This is the fixed lower half of a door hinge on a plastics granulator, needed 150 times a year. It guides the door's rod and carries the door's weight on its top.

- The rod is 14 in diameter, upright, and passes right through. It turns 108 degrees and lifts 25. A second knuckle guides it 667 above this one.
- The steel wall that holds the knuckle stands 10 beside the rod's axis. On the other side the door's edge passes at 11.
- The top face must lie 97 above the deck. On it rests the door's lug, an eye 19 across with a 14.5 bore.
- Everything between the deck and that face is free.
- Load: the door's 140 N, 230 from the axis, and 300 N from somebody leaning on its free edge, 449 from the axis. The knuckles' middles are 748 apart.
- Dusty surroundings; nobody will oil it.

A piece of tube does this job. With 20 mm outside it just touches the wall, 10 mm from the axis, where it is welded, and it clears the door's edge by 1 mm.

The bore is drilled out to 14.5 for the 14 mm rod. That half millimetre lets a straight rod pass two knuckles 667 mm apart without reaming them in line after welding, and a little dust doesn't jam it.

The length is 72, which leaves 25 free above the deck. Leaning on the open door, together with its weight, presses the rod sideways with (300 x 449 + 140 x 230) / 748 = 223 N. Spread over 14 x 72 mm that is 0.22 MPa, so the joint can run dry without a bush.

The top is the thrust face. The lug covers at least a ring from 14.5 to 19, or 118 mm², and 440 N on it makes at most 3.7 MPa.

S235 tube with a 4 mm wall is sawn to length and drilled. It needs no other machining.

The model, in CadQuery:

```python
"""Lower knuckle, upright: z = 0 is its lower end, 25 above the deck.

LOWER_KNUCKLE_Z gives the heights of its ends above the floor; the deck's top lies at 141.
"""

import cadquery as cq

KNUCKLE_D = 20
KNUCKLE_BORE = 14.5
LOWER_KNUCKLE_Z = (166, 238)
length = LOWER_KNUCKLE_Z[1] - LOWER_KNUCKLE_Z[0]

result = (
    cq.Workplane("XY")
    .circle(KNUCKLE_D / 2)
    .circle(KNUCKLE_BORE / 2)
    .extrude(length)
)
```
